A toy quadcopter's battery is charged outside the craft, so pack and plug travel together in a tray. Origin: the bay's front stop, on top of its two rails; z up, y aft.

- Bay: 27.8 mm wide, roof at z = 12.35, shut door at y = 73.85. Stops for the door hang to z = 11.0 near the tail, outside x = ±13.
- Pack: 25 x 46 x 10.4 mm, 20 g, taped down. Its front end belongs at y = 5.75, for the craft's balance. It may swell by 10%.
- Plug: body 10 x 4.2 mm, centre at z = 9.8, shoulder at y = -0.75. An 8 mm neck, 1.15 mm long, starts 0.8 mm behind the shoulder. It must mate as the tray goes home.
- The belly has a notch 17 mm wide from y = 49.75 to the tail, for a fingertip to draw the tray out.
- 120,000 a year.

The pack's place is fixed by balance and the door is 22 mm behind it, so the tray bridges that length: 73.5 mm in all, with 0.25 mm left to the door. The door then backs the plug's connection.

It is moulded in ABS, with 1 mm sides and a 0.8 mm floor. The floor is thin because height is short: with the pack on it, on tape no thicker than 0.1 mm, 1.05 mm remains under the roof for swelling, and 10% takes 1.04 mm. Over the same tape, a 0.9 mm floor would leave 0.95 mm, 0.09 mm short. The pack's room is 47 mm long, so its ends stand clear of the rounded corners. A window in the floor and low sides save weight.

The nose narrows by 2.2 mm a side, to find its way between the bay's walls. A slot in its front wall takes the plug's neck and holds it fore and aft.

Behind the pack are two wells without a floor. A fingertip comes up through the belly's notch into the first, 11.5 mm long, and pulls on the wall behind it. The rear corners are cut down to pass under the door's stops.

The part in CadQuery (millimetres):

```python
"""Battery tray. Carries the pack and its plug in and out of the bay. Behind the pack are two open wells: a fingertip reaches them through the belly's notch, and draws the tray out.
Drawn in the craft's coordinates: the brief's origin lies at x = 0, y = -14.25, z = 42.5 here."""

import math
import cadquery as cq

WALL = 0.8  # of the floor: with tape up to 0.1 thick on it, the roof leaves the pack 10% to swell
CASE_WALL = 1.15
BATTERY, BATTERY_Y, BATTERY_PLAY, TRAY_CORNER = (25, 46, 10.4), -8.5, 0.15, 0.5  # the pack's ends stand clear of the tray's round corners
TRAY_Z, TRAY_WALL, TRAY_PLAY, TRAY_SIDE_Z, TRAY_SHOULDER_Z = 42.5, 1, 0.25, 47.5, 53
TRAY_FRONT_Y, TRAY_TAPER, TRAY_WINDOW, FINGER_WELL = -14.2, 2.2, (15, 34), 11.5
BATTERY_Z, TRAY_HALF = TRAY_Z + WALL, BATTERY[0] / 2 + BATTERY_PLAY + TRAY_WALL
BAY_HALF = TRAY_HALF + TRAY_PLAY
ROOF_Z = 54.85
HINGE_Y = 60.2
DOOR_T = 1.2
TRAY_BACK_Y = HINGE_Y - DOOR_T / 2 - TRAY_PLAY
DOOR_TOP_Z = ROOF_Z - TRAY_PLAY
CONNECTOR_AT = (0, TRAY_FRONT_Y - 0.8, 52.3)
CONNECTOR_BODY = (10, 4.2, 6.2)
CONNECTOR_NECK = 8


def slope(degrees):
    return math.tan(math.radians(degrees))


def mirrored(side):
    """The closed outline with that right side."""
    return [*side, *((-x, y) for x, y in side[::-1]), side[0]]


front, back, top, room = TRAY_FRONT_Y, TRAY_BACK_Y, DOOR_TOP_Z, TRAY_HALF - TRAY_WALL
head, end = BATTERY_Y - TRAY_CORNER, BATTERY_Y + BATTERY[1] + TRAY_CORNER
well = end + CASE_WALL + FINGER_WELL
height = top - BATTERY_Z


def on_floor(sketch):
    return cq.Workplane("XY", origin=(0, 0, BATTERY_Z)).placeSketch(sketch)


plan = cq.Sketch().polygon(mirrored([(TRAY_HALF - TRAY_TAPER, front), (TRAY_HALF, head), (TRAY_HALF, back)]))
tray = on_floor(plan).extrude(height, taper=0.6).union(on_floor(plan).extrude(-WALL))

rooms = (  # for the plug and the pack
    cq.Sketch()
    .polygon(mirrored([(room - TRAY_TAPER + 0.2, front + CASE_WALL), (room - 0.65, head - TRAY_WALL)]))
    .push([(0, (head + end) / 2)])
    .rect(2 * room, end - head)
    .reset()
    .vertices()
    .fillet(TRAY_CORNER + 0.1)
)
tray = tray.cut(on_floor(rooms).extrude(height, taper=-0.6))
tray = (
    tray.faces("|Z")
    .filter(lambda face: abs(face.Center().z - BATTERY_Z) < 0.001)
    .edges()
    .fillet(TRAY_CORNER)
)

wells = cq.Sketch()
for y0, y1 in ((end + CASE_WALL, well), (well + CASE_WALL, back - CASE_WALL)):
    wells = wells.push([(0, (y0 + y1) / 2)]).rect(2 * room, y1 - y0).reset()
wells = wells.vertices().fillet(TRAY_CORNER)
tray = tray.cut(on_floor(wells).extrude(height, taper=-0.6)).cut(on_floor(wells).extrude(-WALL))

# the sides are low between the nose, the wall behind the pack and the back
sides = (
    cq.Workplane("YZ")
    .polyline([
        (front + 1.4, top), (head - TRAY_WALL - 0.2, TRAY_SIDE_Z), (end - 3, TRAY_SIDE_Z),
        (end - 0.3, TRAY_SHOULDER_Z), (end + 1.5, TRAY_SHOULDER_Z), (end + 4.2, TRAY_SIDE_Z),
        (back - 4.5, TRAY_SIDE_Z), (back - 1.5, TRAY_SHOULDER_Z), (back - 1.5, top),
    ])
    .close()
    .extrude(BAY_HALF, both=True)
)
nose = (
    cq.Workplane("YZ")
    .polyline([(front, TRAY_Z), (front + 1, TRAY_Z), (front, TRAY_Z + 0.5)])
    .close()
    .extrude(BAY_HALF, both=True)
)
tray = tray.cut(sides).cut(nose)

window = (
    cq.Workplane("XY", origin=(0, (head + end) / 2, TRAY_Z))
    .rect(*TRAY_WINDOW)
    .extrude(WALL)
    .edges("|Z")
    .fillet(3)
)
tray = tray.cut(window)

# pass under the door's stops
stop_x = (room - 0.4 + BAY_HALF) / 2
stops = (
    cq.Workplane("XY", origin=(0, back - 1, TRAY_SHOULDER_Z))
    .pushPoints([(-stop_x, 0), (stop_x, 0)])
    .rect(BAY_HALF - room + 0.4, 2)
    .extrude(top - TRAY_SHOULDER_Z)
)
tray = tray.cut(stops)

neck_z = CONNECTOR_AT[2] - CONNECTOR_BODY[1] / 2
neck_width, neck_draft = CONNECTOR_NECK + 0.1, (top - neck_z) * slope(0.6)
neck = (
    cq.Workplane("XY", origin=(0, front + 0.5, neck_z))
    .rect(neck_width, 3)
    .workplane(offset=top - neck_z)
    .rect(neck_width + 2 * neck_draft, 3 + 2 * neck_draft)
    .loft(ruled=True)
)
tray = tray.cut(neck)

result = tray
```
